We need a door for the back of a wheeled equipment cabinet, 500 a year. It gives access to the control box and keeps hands and dust out indoors; it carries no load but itself.

Heights are from the floor, sideways sizes from the opening's centre line, seen from outside. The neighbouring panels leave an opening 568 mm wide, and the table's edge hangs down to 712 mm. The door's face should lie flush with the panels, 22 mm outside the frame. The frame has a top rail from 688 to 728 mm and a sill from 90 to 130 mm, and the door should shut against them.

Two hinges have their pins 282.5 mm to the right, at heights 153 and 625. Each leaf takes two M5 screws, 19 mm in from the pin and 30 mm apart. The ball catch sits at height 422 on the left, with two M5 screws 268.5 mm out and 44 mm apart.

Flush outside and shut against a frame 22 mm further in: a shallow tray does both. I fold 1.5 mm DC01 sheet with a 22 mm flange on all four edges. The flanges stiffen the sheet, and the edges of the two side ones land on top rail and sill, so no separate stop is needed.

The door is 562 mm wide, which leaves 3 mm each side in the opening, and runs from 85 to 699 mm above the floor. It weighs about 4.6 kg. On hinges 472 mm apart that is 45 × 281 / 472 = 27 N of pull at each, so thin sheet will do.

1.5 mm is too thin for an M5 thread. The six screw places are therefore 6.4 mm holes for clinch nuts, cut by the laser with the outline. All bends have a 2 mm inside radius, and 1 mm reliefs at their ends keep the corners from tearing. The corners stay open, which saves welding and grinding. Powder coat finishes it.

CAD program (CadQuery, mm):

```python
"""Door, lying flat: x is sideways from the opening's centre line, y is the height above the floor, and the outer face is on z = 0 with the flanges toward -z."""

import cadquery as cq

TABLE = (704, 574)
FRAME = (660, 530)
PANEL_T = 1.5
PANEL_Z = 85
PANEL_H = 614
BEND_R = 2
DOOR_W = 562
DOOR_GAP = 3
RELIEF = 1  # each bend ends this far short of the flat part's corners
STAND_OFF = (TABLE[0] - FRAME[0]) / 2
HINGE_Z = (153, 625)
HINGE_HOLES = (19, 15)
LATCH_Z = 422
LATCH_HOLES = (14, 22)
CLINCH = (6.4, 8.7, 2)  # M5 clinch nut: shank, body, height
DOOR_EDGE = (DOOR_W + DOOR_GAP) / 2


def both(v):
    return -v, v


PANEL_R = BEND_R + PANEL_T
MIDDLE = (0, PANEL_Z + PANEL_H / 2, 0)


def channel(plane, width, length):
    """A sheet with a flange folded square on two opposite edges, width apart over the flanges."""
    half = width / 2
    return (
        cq.Workplane(plane, origin=MIDDLE)
        .moveTo(-half, -STAND_OFF)
        .lineTo(-half, -PANEL_R)
        .tangentArcPoint((PANEL_R, PANEL_R))
        .lineTo(half - PANEL_R, 0)
        .tangentArcPoint((PANEL_R, -PANEL_R))
        .lineTo(half, -STAND_OFF)
        .lineTo(half - PANEL_T, -STAND_OFF)
        .lineTo(half - PANEL_T, -PANEL_R)
        .tangentArcPoint((-BEND_R, BEND_R))
        .lineTo(PANEL_R - half, -PANEL_T)
        .tangentArcPoint((-BEND_R, -BEND_R))
        .lineTo(PANEL_T - half, -STAND_OFF)
        .close()
        .extrude(length / 2, both=True)
    )


def door_holes():
    hinges = [(DOOR_EDGE - HINGE_HOLES[0], z + dz) for z in HINGE_Z for dz in both(HINGE_HOLES[1])]
    return hinges + [(LATCH_HOLES[0] - DOOR_EDGE, LATCH_Z + dz) for dz in both(LATCH_HOLES[1])]


flat = (
    cq.Workplane("XY", origin=MIDDLE)
    .rect(DOOR_W - 2 * PANEL_R, PANEL_H - 2 * PANEL_R)
    .extrude(-PANEL_T)
)
holes = cq.Workplane("XY").pushPoints(door_holes()).circle(CLINCH[0] / 2).extrude(-PANEL_T)

# its flanges shut against the frame
door = (
    flat
    .union(channel("XZ", DOOR_W, PANEL_H - 2 * (PANEL_R + RELIEF)))
    .union(channel("YZ", PANEL_H, DOOR_W - 2 * (PANEL_R + RELIEF)))
    .cut(holes)
)

result = door
```
